This part lines the heated well of a laboratory dry bath and joins it to the plastic deck above. Take the well's centre, at the deck's top face, as datum.

The deck has a seat 146 × 183 mm, sunk 5 mm, with a hole of 132 × 164 mm in it and four screw holes at 100 × 175 mm. A curb 1.6 mm thick and 3 mm high runs round the seat; spills must stay outside it. The heated tray's face lies 38.5 mm down and carries a soft gasket, 5 mm thick with an opening of 107 × 138 mm, to be squeezed by a third. Two loose blocks, together 105 × 136 mm and 38 mm high, stand on the tray and are lifted out by hand. The lid's skirt comes down round the part with 166 × 200 mm inside, and a plate that rests on the tubes comes down to 7.5 mm above the deck. The tray runs at 100 °C, and at 120 °C in a fault. We build 2,000 baths a year.

It touches a gasket on a 100 °C tray and must stay stiff at 120 °C, which is too hot for the usual housing plastics. I choose PPS with 40% glass, injection moulded with walls of about 2.5 mm.

The well is 106 × 137 mm inside, so the blocks have 1 mm of play, and a 0.8 mm chamfer leads them in. At deck level the well steps out to 126 × 158 mm. The lower edge ends 35.1 mm below the deck, which leaves 3.4 mm for the 5 mm gasket.

Above the deck a brim of 156 × 192 mm reaches over the curb and down outside it, so a spill meets the brim and then the curb. The brim is 6.5 mm high and stays 1 mm under the lid's plate when that rests on the shortest tubes. Four bosses stand in the sunk seat and take tapping screws from below, so nothing shows on top. The well's lower walls have half a degree of draft.

The model, in CadQuery:

```python
"""Collar. The origin lies on the well's centre line, 92 mm below the deck's top face; z points up."""

import cadquery as cq

DRAFT = 1
RIB_DRAFT = 0.5
DECK_Z = 92
SKIN = 2.5
COLLAR = (156, 192)
COLLAR_Z = 98.5
MOUTH = (126, 158)
LEDGE_Z = 92
COLLAR_PITCH = (100, 175)
SEAT_Z = 87
BLOCK, BLOCK_PLAY = (105, 68, 38), 1
WELL = BLOCK[0] + BLOCK_PLAY, 2 * BLOCK[1] + BLOCK_PLAY
TRAY_Z = 53.5
GASKET_GAP = 3.4


def grown(size, by):
    return size[0] + 2 * by, size[1] + 2 * by


def slab(size, radius, z0, z1, draft):
    """A rounded box that has its size at z0 and narrows toward z1."""
    outline = cq.Sketch().rect(*size).vertices().fillet(radius)
    return cq.Workplane("XY", origin=(0, 0, z0)).placeSketch(outline).extrude(z1 - z0, taper=draft)


def collar_well(inset=0):
    """The stepped room inside the collar, widened by inset."""
    well = slab(grown(WELL, inset), 2 + inset, TRAY_Z + GASKET_GAP, COLLAR_Z, -RIB_DRAFT)
    mouth = slab(grown(MOUTH, inset), 2 + inset, LEDGE_Z - inset, COLLAR_Z, -DRAFT)
    return well.union(mouth)


seats = cq.Workplane("XY", origin=(0, 0, SEAT_Z)).rarray(*COLLAR_PITCH, 2, 2)
bosses = seats.circle(6 / 2).extrude(10, taper=-DRAFT)
pilots = seats.circle(2.5 / 2).extrude(8.5, taper=RIB_DRAFT)

collar = (
    slab(COLLAR, 5, DECK_Z, COLLAR_Z, 2)
    .faces(">Z")
    .edges()
    .fillet(1.5)
    .cut(slab(grown(COLLAR, -2), 3, DECK_Z, COLLAR_Z - SKIN, 2))
    .union(collar_well(SKIN))
    .union(bosses)
    .cut(pilots)
    .cut(collar_well())
)

# the rim of the well, where it opens into the ledge
rim = cq.selectors.BoxSelector(
    (-WELL[0] / 2 - 1, -WELL[1] / 2 - 1, LEDGE_Z - 0.1),
    (WELL[0] / 2 + 1, WELL[1] / 2 + 1, LEDGE_Z + 0.1),
)
result = collar.edges(rim).chamfer(0.8)
```
